- Two ferrite arcs line a motor tube of 58 mm bore. Something has to hold them apart and against the tube while their adhesive cures, and stay there for life.
- Each arc spans 138 degrees, 21.5 mm radius inside, about 29 outside, 23 mm long, with radial end faces. That leaves two gaps of 42 degrees, and one of these parts goes into each.
- An M4 screw runs lengthwise through the middle of each gap, 24.2 mm from the motor axis.
- The armature turns inside, radius 21 mm.
- The two arcs must also stay level with each other lengthwise.
- Fitted by hand on a mandrel. 100,000 a year, two a motor.

The gap's walls are radial, so it widens outward. A sprung V that pushes on both walls is therefore driven out against the tube and can't fall onto the armature.

It is blanked from 0.3 mm spring strip and bent once, to a 2 mm inner radius with 90 degrees between the legs. The back lies on the tube. The legs reach the magnets near their inner edge, and each is about 0.25 mm too wide when free, which gives the push.

The screw passes inside the V with about 1.7 mm to each leg.

For the lengthwise hold, the clip is 27.8 mm long and each leg's edge has a notch of 23.8 mm. The ears left at both ends reach 2 mm over the magnets' end faces, with 0.4 mm to spare at each. On the free clip they stay about 1 mm outside the armature's radius. Pressed in between the magnets, each leg's tip swings about 0.6 mm, partly inward, which leaves the ears about 0.4 mm. The armature's stack is 20 mm long and centred on the magnets, so it passes the ears only while it is being fitted.

The model, in OpenSCAD:

```openscad
// Magnet clip. A V spring, wedged between the magnets with its back on the tube; its ears lie on their ends.
// The origin is the centre of the bend, 26.6 from the motor axis and halfway along the magnets; x points away from that axis, z runs along it.

$fn = 96;
eps = 0.01;

MAGNET_L = 23;
MAGNET_CLIP_T = 0.3;
MAGNET_CLIP_R = 2;
MAGNET_CLIP_ANGLE = 45;
// drawn free: each leg presses 0.25 into its magnet
MAGNET_CLIP_LEG = 9.7;
MAGNET_CLIP_EAR = 2;
MAGNET_CLIP_NOTCH = MAGNET_L + 0.8;

length = MAGNET_CLIP_NOTCH + 2 * MAGNET_CLIP_EAR;

function polar(radius, angle) = radius * [cos(angle), sin(angle)];

// End of a leg, on the face that continues the bend at this radius; side is 1 or -1
function leg_end(radius, side) =
    polar(radius, side * MAGNET_CLIP_ANGLE)
    + polar(MAGNET_CLIP_LEG + MAGNET_CLIP_EAR, side * (MAGNET_CLIP_ANGLE + 90));

// One face of the strip, from leg end to leg end; side is the leg where it finishes
function face(radius, side) = [
    leg_end(radius, -side),
    for (a = [-MAGNET_CLIP_ANGLE : 360 / $fn : MAGNET_CLIP_ANGLE]) polar(radius, side * a),
    leg_end(radius, side)
];

module strip() {
    linear_extrude(length, center = true)
        polygon(concat(
            face(MAGNET_CLIP_R + MAGNET_CLIP_T, 1),
            face(MAGNET_CLIP_R, -1)
        ));
}

// Leaves an ear at each end of the leg
module notch() {
    rotate(MAGNET_CLIP_ANGLE)
        translate([MAGNET_CLIP_R - eps, MAGNET_CLIP_LEG, -MAGNET_CLIP_NOTCH / 2])
            cube([MAGNET_CLIP_T + 2 * eps, MAGNET_CLIP_EAR + eps, MAGNET_CLIP_NOTCH]);
}

difference() {
    strip();
    notch();
    mirror([0, 1, 0]) notch();
}
```
